- Task: draw air through the filter of a robot's dust bin, at about 500 Pa.
- Motor: 14,000 rpm, 5 mN m, counter-clockwise seen from the motor's side. Its 2.3 mm shaft is knurled at the end.
- Datum: the front of the motor's mounting plate. The shaft ends 10 mm ahead of it.
- Two screw heads stand 2.1 mm proud of the plate, 8 mm from the axis.
- The inlet wall is 14 mm ahead, with a 22.6 mm mouth.
- The chamber is 45 mm high.
- A flat PA6 ring closes the front of the blades and is welded on by ultrasound. It is 41 mm outside, 22.6 mm inside and 1.2 mm thick, with three 1.2 mm holes on a radius of 15 mm.
- Fine dust passes the filter.
- 60,000 a year.

Pressure comes from rim speed. At 41 mm and 14,000 rpm the rim runs at 30 m/s, and 0.5 x 1.2 x 30² gives 540 Pa. That size leaves 2 mm to the chamber's walls.

PA6 is tough enough to be pressed on a knurled shaft and welds to the ring. Spinning stresses it by only about 1,130 x 30² = 1 MPa.

Nine blades curve backward from the turning direction. They are 7.8 mm high and lean by 1 degree, so the part leaves a simple two-part mould. The back disc is 1.4 mm thick and clears the screw heads by 0.7 mm.

The bore is 2.25 mm and closed in front. The impeller is pressed on until the shaft meets the bore's end, which sets its place without a gauge and leaves 0.7 to 0.8 mm between ring and inlet wall. Three 1.15 mm pegs on the blades centre the ring for welding. Flat on flat PA6 welds poorly by ultrasound, as nothing gathers the energy. So each blade's end has a pointed ridge along its middle, 0.5 mm high and 0.6 mm wide at its foot, which melts into the joint. PA6 melts sharply and sets fast, so a lower, blunter ridge wouldn't do. The ridge begins 12 mm from the axis, because the ring's mouth leaves the blades' inner ends bare. Until it melts it holds the ring 0.5 mm up, and the pegs, 1 mm long, still reach 0.5 mm into their holes. Its section of 0.15 mm², spread over the blade's 1.26 mm end, leaves a film of 0.12 mm at most under the ring.

The model, in FreeCAD:

```python
"""Impeller."""

import math
import FreeCAD as App
import Part
from FreeCAD import Vector

THIN = 2
FAN_PLATE = 130
AXIS = Vector(0, 0, 1)


def polar(r, angle):
    return r * math.cos(math.radians(angle)), r * math.sin(math.radians(angle))


def lean(height, angle):
    return height * math.tan(math.radians(angle))


def path(*points):
    """A face from corner points (radius, z); a pair of points is an arc through the first to the second."""
    edges = []
    last = points[-1][1] if isinstance(points[-1][0], tuple) else points[-1]
    start = Vector(last[0], 0, last[1])
    for p in points:
        if isinstance(p[0], tuple):
            middle, end = [Vector(x, 0, z) for x, z in p]
            edges.append(Part.Arc(start, middle, end).toShape())
        else:
            end = Vector(p[0], 0, p[1])
            edges.append(Part.LineSegment(start, end).toShape())
        start = end
    return Part.Face(Part.Wire(edges))


def turned(*profile, at=(0, 0), start=0, end=360):
    """A profile of (radius, z) revolved about a vertical axis."""
    solid = path(*profile).revolve(Vector(0, 0, 0), AXIS, end - start)
    if solid.Volume < 0:
        solid.reverse()
    solid.rotate(Vector(0, 0, 0), AXIS, start)
    solid.translate(Vector(at[0], at[1], 0))
    return solid


def post(at, d, z0, z1, angle):
    """Diameter d at z0, narrowing down toward z1; a negative angle widens it."""
    return Part.makeCone(d / 2, d / 2 - lean(z0 - z1, angle), z0 - z1, Vector(at[0], at[1], z0), Vector(0, 0, -1))


IMPELLER_R, IMPELLER_BORE, BLADES, BLADE_Z, FAN_SHAFT = 20.5, 2.25, 9, (118, 125.8), 12
SHROUD_PEGS = [polar(15, 120 * k - 17) for k in range(3)]


def make_blade(spine, inner, outer, z0, z1):
    """A slot along the spine, 1.55 wide at z1 and narrowing down to z0, with round ends."""
    centre, r = (spine.Center.x, spine.Center.y), spine.Radius
    a_inner, a_outer = [math.degrees(math.atan2(y - centre[1], x - centre[0])) for x, y in (inner, outer)]
    top = 1.55 / 2
    bottom = top - lean(z1 - z0, 1)
    body = turned((r - bottom, z0), (r + bottom, z0), (r + top, z1), (r - top, z1), at=centre, start=a_outer, end=a_inner)
    half = (0, z0), (bottom, z0), (top, z1), (0, z1)
    ends = [turned(*half, at=inner, start=a_inner, end=a_inner + 180),
            turned(*half, at=outer, start=a_outer - 180, end=a_outer)]
    return body.multiFuse(ends).removeSplitter()


def make_impeller():
    """Backward-curved blades; it turns counter-clockwise seen from the motor's side, which is +z. The front of the motor's plate is z = 130. The impeller is pressed on until the shaft meets the end of its bore."""
    (z0, z1), tip = BLADE_Z, FAN_PLATE + THIN - FAN_SHAFT
    inner, middle, outer = polar(10.5, 3), polar(15, -17), polar(IMPELLER_R - 1, -39)
    spine = Part.Arc(Vector(*inner, 0), Vector(*middle, 0), Vector(*outer, 0)).toShape().Curve
    blade = make_blade(spine, inner, outer, z0, z1 + 0.5)
    # a ridge on the blade's end, 0.6 wide and 0.5 high, melts when the ring is welded on; it begins 12 from the axis, clear of the ring's mouth
    r = spine.Radius
    ridge = turned((r - 0.42, z0 + 0.2), (r, z0 - 0.5), (r + 0.42, z0 + 0.2), at=(spine.Center.x, spine.Center.y), start=-12, end=43)
    hub = turned((0, tip), (0, tip - 1.5), (1.6, tip - 1.5), (2.5, tip - 0.6), (2.6, z0 + 3.4), ((3.4, z1 - 1.6), (5.5, z1)), (IMPELLER_R, z1), (IMPELLER_R, z1 + 1.4), (IMPELLER_BORE / 2 + 0.3, z1 + 1.4),
                 (IMPELLER_BORE / 2, z1 + 0.9), (IMPELLER_BORE / 2, tip))
    parts = [s.rotated(Vector(0, 0, 0), AXIS, 360 * k / BLADES) for k in range(BLADES) for s in (blade, ridge)]
    parts += [post(at, 1.15, z0 + 0.5, z0 - 1, 2) for at in SHROUD_PEGS]
    return hub.multiFuse(parts).removeSplitter()


result = make_impeller()
Part.show(result)
```
